The outer layers at both ends of a servo motor's 93 mm stator stack must guide flux like the layers between them and also locate the twelve coil formers on each end; with eight layers at each end, 96,000 are needed a year. About the motor's axis, the stack is shrunk into a 62 M7 bore, a 33 mm rotor runs inside with 0.5 of air, each former has a peg of 1.7 (radial) x 1.3, 2.5 long, at radius 27.4 on its tooth's centreline, and a 3 mm key pin reaches in to radius 29.9 behind one tooth. The magnets put about 0.9 T into the gap, the flux turns at 300 Hz, and the 0.5 mm wire is laid into the slots from the bore.

At 300 Hz, eddy currents call for thin sheet, so this is 0.35 mm M270-35A. The quantity suits a progressive die, which can stamp the plain layers too, with the peg punches idle.

The outside is 62.1 for the shrink fit and the bore 34 for the air gap. One tooth gathers flux from 8.9 mm of bore, so a 4.6 mm tooth carries 0.9 × 8.9 / 4.6 = 1.7 T, close to what the steel takes. The slots open to the bore by 2 mm for the wire.

Each peg hole is 1.8 x 1.4, with 0.1 of play. It lies where tooth and yoke meet and costs flux section there, so only the end layers have it. Eight layers are 2.9 mm deep, enough for the 2.5 mm peg.

A 3.1 mm notch lets the key pin pass, with 0.2 free under its tip. Six round grooves in the rim hold the weld seams below the shrink fit.

The part in FreeCAD (millimetres):

```python
"""End lamination."""

import math
import FreeCAD as App
import Part
from FreeCAD import Vector

SEAT_D = 62
DOWEL_D = 3
STATOR_PIN_R = 29.9
TEETH, FIRST_TOOTH = 12, 120
PITCH = 360 / TEETH
SHEET_T = 0.35
STATOR_D, STATOR_BORE = SEAT_D + 0.1, 34  # shrunk into a seat of M7: 0.10 to 0.13 tight when cold, 0.04 at least when the thermistor trips
TOOTH_W, SLOT_IN, SLOT_OUT, SLOT_MOUTH, SLOT_R = 4.6, 18, 27.5, 2, 0.6
PEG_HOLE = (1.8, 1.4)
PEG_R = 27.4
WELD_GROOVE_D = 2
NOTCH_ANGLE, NOTCH_W, NOTCH_FLOOR_R, NOTCH_R = 90 - FIRST_TOOTH, DOWEL_D + 0.1, STATOR_PIN_R - 0.2, 0.3  # behind one tooth, for the key pin; in the motor the stack is turned by FIRST_TOOTH, which brings this tooth to the top

Z = Vector(0, 0, 1)
CUT_Z, CUT_H = -1, SHEET_T + 2  # the cutters stand out on both sides of the sheet


def tooth_point(along, across):
    """A point given along and across the tooth that lies half a pitch below +X."""
    point = App.Rotation(Z, -PITCH / 2).multVec(Vector(along, across, 0))
    return point.x, point.y


def slot_corners():
    """Corners of the slot that is centred on +X."""
    near, far, side = SLOT_IN, SLOT_OUT, TOOTH_W / 2
    lower = [tooth_point(near, side), tooth_point(far, side)]
    stretch = 1 / math.cos(math.radians(PITCH / 2))
    return [(near * stretch, 0), *lower, (far * stretch, 0), *[(x, -y) for x, y in lower[::-1]]]


def slot():
    corners = [Vector(x, y, CUT_Z) for x, y in slot_corners()]
    prism = Part.Face(Part.makePolygon(corners + corners[:1])).extrude(Vector(0, 0, CUT_H))
    # the first corner falls within the slot mouth, the second one stays sharp
    middles = [corner + Vector(0, 0, CUT_H / 2) for corner in corners[2:]]
    edges = [e for e in prism.Edges if any(e.CenterOfMass.distanceToPoint(m) < 1e-4 for m in middles)]
    return prism.makeFillet(SLOT_R, edges)


def block(length, width, x):
    """A cutter that begins at x and is centred across the X axis."""
    return Part.makeBox(length, width, CUT_H, Vector(x, -width / 2, CUT_Z))


def polar(shape, count, start=0):
    return [shape.rotated(Vector(0, 0, 0), Z, start + i * 360 / count) for i in range(count)]


notch = block(NOTCH_W, NOTCH_W, NOTCH_FLOOR_R)
notch = notch.makeFillet(NOTCH_R, [e for e in notch.Edges if e.BoundBox.ZLength > CUT_H / 2])

lamination = Part.makeCylinder(STATOR_D / 2, SHEET_T)
lamination = lamination.cut(Part.makeCylinder(STATOR_BORE / 2, CUT_H, Vector(0, 0, CUT_Z)))
lamination = lamination.cut(polar(slot(), TEETH, PITCH / 2))
lamination = lamination.cut(polar(block(4, SLOT_MOUTH, SLOT_IN - 2), TEETH, PITCH / 2))
lamination = lamination.cut(polar(Part.makeCylinder(WELD_GROOVE_D / 2, CUT_H, Vector(STATOR_D / 2, 0, CUT_Z)), TEETH // 2))
lamination = lamination.cut(polar(notch, 1, NOTCH_ANGLE))
lamination = lamination.cut(polar(block(*PEG_HOLE, PEG_R - PEG_HOLE[0] / 2), TEETH))

result = lamination.removeSplitter()
Part.show(result)
```
